We need the seat for a ball check that locks a hydraulic line at up to 210 bar. Take the seat's underside as zero.

It goes into a 10.5 mm bore in an aluminium block and lands on a shoulder where the bore narrows to 8 mm. A 5 mm steel ball closes it from above. The ball's cage begins at 7.3 mm and must not be touched.

From below, an 8 mm pilot piston pushes a 1.8 mm stem through the seat to lift the ball, with at most a sixth of the pressure that holds it. The piston ends its travel with a 5.5 mm boss flat against the underside, pressing with up to 1 kN, and 1.6 l/min must still pass. Nothing above holds the seat down. No oil may creep round its outside. Mineral oil, -20 to +60 °C; 6,000 a year.

The pilot sets the hole. At 3 mm the area ratio is (8/3)² = 7.1, better than the six asked for, and 4.5 mm² stays open round the stem.

The boss would cover that hole, so a slot 2.5 mm wide and 1 mm deep runs right across the underside and feeds oil past it.

Since nothing holds the seat down, its grip has to resist the piston's 1 kN. The outside is 10.56 mm, 0.06 tight in the bore. The length of 7 mm clears the cage by 0.3, and the groove and the chamfer leave 5.3 mm of it to grip. A push-out test should confirm it. An O-ring of 1 mm cord in a groove 0.8 mm below the bore wall stops creeping oil, and a chamfer on the lower edge starts the press.

I turn it from 42CrMo4 as sold. Hole and ball edge are cut from the same side in one chucking, so they are concentric.

The model, in build123d:

```python
"""Lock seat."""

from build123d import *

SEAT_D = 10.5
SEAT_L = 7
SEAT_HOLE = 3
SEAT_GROOVE = (8.9, 2.3, 1.3)
SEAT_SLOT = (2.5, 1)
SEAT_GRIP = 0.06
LOW = (Align.CENTER, Align.CENTER, Align.MIN)


def turn(*profile, mode=Mode.ADD):
    """Revolves (diameter, z) points about z."""
    with BuildSketch(Plane.XZ) as section:
        Polygon(*[(d / 2, z) for d, z in profile], align=None)
    revolve(section.sketch, Axis.Z, mode=mode)


def solid(*profile, mode=Mode.ADD):
    """The same, closed to the axis."""
    turn((0, profile[0][1]), *profile, (0, profile[-1][1]), mode=mode)


def ring(d0, d1, z, width, mode=Mode.ADD):
    turn((d0, z), (d1, z), (d1, z + width), (d0, z + width), mode=mode)


def groove(sizes, surface):
    root, start, width = sizes
    ring(root, surface, start, width, Mode.SUBTRACT)


SEAT_OUTSIDE = [(SEAT_D - 0.3, 0), (SEAT_D + SEAT_GRIP, 0.4), (SEAT_D + SEAT_GRIP, SEAT_L)]

with BuildPart() as part:
    solid(*SEAT_OUTSIDE)
    groove(SEAT_GROOVE, SEAT_D + 1)
    Hole(SEAT_HOLE / 2)
    Box(SEAT_D, *SEAT_SLOT, align=LOW, mode=Mode.SUBTRACT)  # passes oil when the pilot piston lies on the seat

result = part.part
```
